At the foot of the left post of a plastering machine, this piece stops the descending head and gives its lower limit switch something to touch. Taking the post's axis and lower end as zero, the post is 40 mm wide and 80 mm deep, its core has M6 threads 31.5 mm in front and behind, a 28 mm ram passes up the axis, and the head's 3 mm side plate lands level with the post's end, 27.5 mm outwards; the switch's 10 mm feeler comes down 47 mm outwards and 130 mm in front, and must meet a face 23 mm below zero. If the switch fails, weight and motor together press 2.5 kN on the landing; the base frame lies 33 mm below zero, a 36 mm boss round the ram 9 mm below, and 300 pieces are needed a year.

One plate can do both jobs if it runs flat under the post and steps down to the feeler. The boss leaves 9 mm under the post, so the plate is 5 mm thick.

The landing sits 27.5 mm outside the screws: 2.5 kN makes 69 N m there. The plate is 112 mm long at that line, less a 31 mm hole for the ram and two 6.6 mm screw holes. The remaining 68 mm sees about 243 MPa. That would make S235 yield, so I use S355.

In front, a tongue 22 mm wide drops through two bends of 8 mm inside radius. Its upper face lies 23 mm below the post's end, and it reaches 12 mm past the feeler's axis. Its underside, at 28 mm, stays 5 mm above the frame.

The blank is cut by laser, folded, tumbled and zinc-plated.

The part in OpenSCAD (millimetres):

```openscad
// Left shoe. Its origin lies level with the post's lower end, but the post's axis stands at x = -355, y = 200; the front is towards -y.

$fn = 96;

RAM_D = 28;
POST_X = 355;
POST_Y = 200;
POST_D = 80;
POST_WALL = 2;
SPIGOT_END = 12;
SPIGOT_SCREWS = [for (s = [-1, 1]) [0, s * (POST_D / 2 - POST_WALL - SPIGOT_END / 2 - 0.5)]];
SHOE_T = 5;
SHOE_HALF = 56;
PLATE_T = 3;
PLATE_Z = [5, 185];
OUTER_X = 381;
OUTER_FACE = OUTER_X + PLATE_T;
CONTACT_Y = 70;
CONTACT_DROP = 45;
OVERTRAVEL = 27;

low = OVERTRAVEL - CONTACT_DROP - PLATE_Z[0] - SHOE_T;
step = CONTACT_Y + 20;
tongue = [OUTER_FACE + 7, OUTER_FACE + 29];
bend_r = 8;  // inside radius of the folds
eps = 0.1;

function unit(v) = v / norm(v);
function turned(v, a) = [v.x * cos(a) - v.y * sin(a), v.x * sin(a) + v.y * cos(a)];

// The points of an arc of radius r that rounds corner p between its neighbours
function rounded(before, p, after, r) =
    let (
        a = unit(before - p),
        b = unit(after - p),
        half = acos(a * b) / 2,
        centre = p + unit(a + b) * r / sin(half),
        start = p + a * r / tan(half) - centre,
        sweep = sign(cross(-a, b)) * (180 - 2 * half),
        n = ceil($fn * abs(sweep) / 360)
    )
    [for (i = [0 : n]) centre + turned(start, sweep * i / n)];

// A face through [u, v] corners; a third number rounds that corner.
module outline(corners) {
    n = len(corners);
    p = [for (c = corners) [c[0], c[1]]];
    polygon([
        for (k = [0 : n - 1])
            each len(corners[k]) == 2
                ? [p[k]]
                : rounded(p[(k + n - 1) % n], p[k], p[(k + 1) % n], corners[k][2])
    ]);
}

// The section of the folded tongue, in (y, z), with two bends of 45 degrees
module tongue_section() {
    foot = step - SHOE_T - low;
    end = POST_Y - SHOE_HALF + eps;
    shift = SHOE_T * tan(22.5);
    outline([
        [CONTACT_Y - 12, low],
        [step, low, bend_r + SHOE_T],
        [foot, -SHOE_T, bend_r],
        [end, -SHOE_T],
        [end, 0],
        [foot - shift, 0, bend_r + SHOE_T],
        [step - shift, low + SHOE_T, bend_r],
        [CONTACT_Y - 12, low + SHOE_T]
    ]);
}

// Carries the post, stops the head, and holds out a tongue for the lower limit contact.
module right_shoe() {
    difference() {
        union() {
            translate([tongue[0], 0, 0])
                rotate([90, 0, 90])
                    linear_extrude(tongue[1] - tongue[0])
                        tongue_section();
            translate([0, 0, -SHOE_T])
                linear_extrude(SHOE_T)
                    outline([
                        [320, POST_Y - SHOE_HALF, 8],
                        [tongue[1], POST_Y - SHOE_HALF],
                        [tongue[1], POST_Y - 30, 10],
                        [tongue[0], POST_Y - 10, 10],
                        [tongue[0], POST_Y + SHOE_HALF, 5],
                        [320, POST_Y + SHOE_HALF, 8]
                    ]);
        }
        translate([POST_X, POST_Y, -SHOE_T - eps]) {
            cylinder(d = RAM_D + 3, h = SHOE_T + 2 * eps);
            for (at = SPIGOT_SCREWS)
                translate(at)
                    cylinder(d = 6.6, h = SHOE_T + 2 * eps);
        }
    }
}

module left_shoe() {
    mirror([1, 0, 0])
        right_shoe();
}

left_shoe();
```
